Lower plate of a small four-rotor aircraft, which also distributes its battery power. Datum: middle of the aircraft, x sideways, y aft, mm.

- Upper frame: M3 posts at (±34.2, -73.2), (±26.5, -94.5), (±43, 59.3), (±39, 74.5).
- Landing skid below: M3 at (±19, -54) and (±19, 57), in two cross-bars 12 wide in y that lie against the plate.
- Foam pad for the battery, stuck on below: 24 in x, 84 in y, centred on the datum, and notched on both sides to 16.8 in x from y -30.5 to -7.5, to pass the strap.
- Flight controller: M3 on a 30.5 square centred at (0, 1).
- Two uprights 1.5 thick, each with two tabs 6.5 wide: at x ±26.5, y -88.75, and x ±24, y 51.8. The front one has a tongue 36 wide that hangs down ahead of y -88.
- Battery strap 20 wide, at y -19.
- Battery socket below: two pins 7.2 apart in y about (2.8, 71.1), and two lugs 13.5 apart in y about (-3.2, 71.1).
- Four speed controllers, 30 x 13.5, two by the front posts and two by the rear, each fed by two 20 AWG wires.
- 48 A steady; 25 N at the middle on landing.
- 1,500 a year.

The plate has to be stiff, drilled and full of copper, so I make it a circuit board: 2 mm FR4, etched and routed to outline. With 25 N midway between skid mounts 111 mm apart, the moment is 694 N mm, or 27 MPa on a 39 mm width.

The outline follows the loads. It spreads into lobes at nose and tail for the posts and speed controllers, and narrows to 34 to 39 mm between them, but for 46 mm at the front skid screws. The 39 mm part leaves 2.6 mm outside the flight controller's holes.

A notch 38 mm wide in the nose passes the upright's tongue. The tab slots are 7.6 x 1.7 mm, so the 6.5 mm tabs locate with little play. Two slots of 23 x 2.6 mm take the strap. Screw holes are 3.2 mm. Eight 1.6 mm holes take the supply wires, kept clear of the skid so that it doesn't sit on their solder joints.

The model, in FreeCAD:

```python
"""Power board."""

import FreeCAD as App
import Part
from FreeCAD import Vector

BOARD_T = 2
THIN_T = 1.5  # the two uprights: nose plate and bulkhead
M3_HOLE = 3.2
CORNER_R, FINE_R = 1.5, 0.8  # routed corners
NOSE_Y, NOSE_NOTCH = -88, 19
FRONT_POSTS = [(34.2, -73.2), (26.5, -94.5)]
REAR_POSTS = [(43, 59.3), (39, 74.5)]
TAB_SLOT_L = 7.6
TAB_SLOT_W = 1.7
NOSE_TAB_X = 26.5
NOSE_MID_Y = NOSE_Y - THIN_T / 2
BULKHEAD_Y = 51.8
BULKHEAD_TAB_X = 24
BOARD_EDGE = [(NOSE_NOTCH, -93), (24, -99), (30.5, -99), (39, -73), (28, -62.5), (18, -62.5), (18, -59), (23, -58), (23, -50), (17.5, -47), (17.5, -23.5), (19.5, -19), (19.5, 25), (17, 29), (17, 46.5), (29, 48.5), (42, 53.5), (48.5, 58), (43, 79)]
SKID_X, SKID_YS = 19, (-54, 57)
SLOT_X, SLOT_W, SLOT_L = 10.2, 2.6, 23  # for the strap
SOCKET_X, SOCKET_Y, SOCKET_PITCH, SOCKET_PIN = 2.8, 71.1, 7.2, 2.7  # XT60PW, lying under the tail with its mouth to the right
LUG_AT, LUG_SPAN, LUG_SLOT = 6, 13.5, (1.7, 0.6)  # its two soldered mounting lugs
FRONT_FEEDS, REAR_FEEDS = [(6.6, -80), (2.3, -77)], [(3.3, 47.3), (9.8, 47.3)]  # wire holes for the speed controllers, clear of the skid and the pad
FEED_HOLE = 1.6  # for 20 AWG wire
FC_Y = 1
FC_HOLES = 30.5
STRAP_Y = -19


def both_sides(half):
    """The points of the +x half, then their mirror images in the order that closes an outline."""
    return [*half, *[(-x, y) for x, y in reversed(half) if x]]


def slot(x, y, length, width, rotation=0):
    """A round-ended cutter through the board, centred on (x, y)."""
    r = width / 2
    h = length / 2 - r
    outline = [
        Part.LineSegment(Vector(-h, -r, 0), Vector(h, -r, 0)),
        Part.Arc(Vector(h, -r, 0), Vector(h + r, 0, 0), Vector(h, r, 0)),
        Part.LineSegment(Vector(h, r, 0), Vector(-h, r, 0)),
        Part.Arc(Vector(-h, r, 0), Vector(-h - r, 0, 0), Vector(-h, -r, 0)),
    ]
    cutter = Part.Face(Part.Wire([g.toShape() for g in outline])).extrude(Vector(0, 0, BOARD_T))
    cutter.Placement = App.Placement(Vector(x, y, 0), App.Rotation(Vector(0, 0, 1), rotation))
    return cutter


def hole(x, y, diameter):
    """A round cutter through the board."""
    return Part.makeCylinder(diameter / 2, BOARD_T, Vector(x, y, 0))


POSTS = both_sides(FRONT_POSTS + REAR_POSTS)
FC_CORNERS = [(x * FC_HOLES / 2, y * FC_HOLES / 2) for x in (-1, 1) for y in (-1, 1)]
FC_POSTS = [(x, FC_Y + y) for x, y in FC_CORNERS]
SKID_HOLES = [(x, y) for y in SKID_YS for x in (SKID_X, -SKID_X)]
FEEDS = [[(side * x, y) for x, y in pads[::way]] for side, pads, way in ((1, FRONT_FEEDS, 1), (-1, FRONT_FEEDS, -1), (-1, REAR_FEEDS, 1), (1, REAR_FEEDS, 1))]  # plus, minus

plan = [Vector(x, y, 0) for x, y in both_sides([(NOSE_NOTCH, NOSE_Y), *BOARD_EDGE])]
board = Part.Face(Part.makePolygon(plan + plan[:1])).extrude(Vector(0, 0, BOARD_T))

uprights = [e for e in board.Edges if e.BoundBox.ZLength > BOARD_T / 2]
board = board.makeFillet(CORNER_R, [e for e in uprights if abs(e.CenterOfMass.y - NOSE_Y) > 0.1])
uprights = [e for e in board.Edges if e.BoundBox.ZLength > BOARD_T / 2]
board = board.makeFillet(FINE_R, [e for e in uprights if abs(e.CenterOfMass.y - NOSE_Y) < 0.1])

cutters = [slot(x, y, TAB_SLOT_L, TAB_SLOT_W) for x, y in both_sides([(NOSE_TAB_X, NOSE_MID_Y), (BULKHEAD_TAB_X, BULKHEAD_Y)])]
cutters += [slot(x, y, SLOT_L, SLOT_W, rotation=90) for x, y in both_sides([(SLOT_X, STRAP_Y)])]
cutters += [slot(SOCKET_X - LUG_AT, SOCKET_Y + side * LUG_SPAN / 2, *LUG_SLOT) for side in (1, -1)]
cutters += [hole(x, y, M3_HOLE) for x, y in POSTS + FC_POSTS + SKID_HOLES]
cutters += [hole(SOCKET_X, SOCKET_Y + side * SOCKET_PITCH / 2, SOCKET_PIN) for side in (1, -1)]
cutters += [hole(x, y, FEED_HOLE) for feed in FEEDS for x, y in feed]

result = board.cut(cutters)
Part.show(result)
```
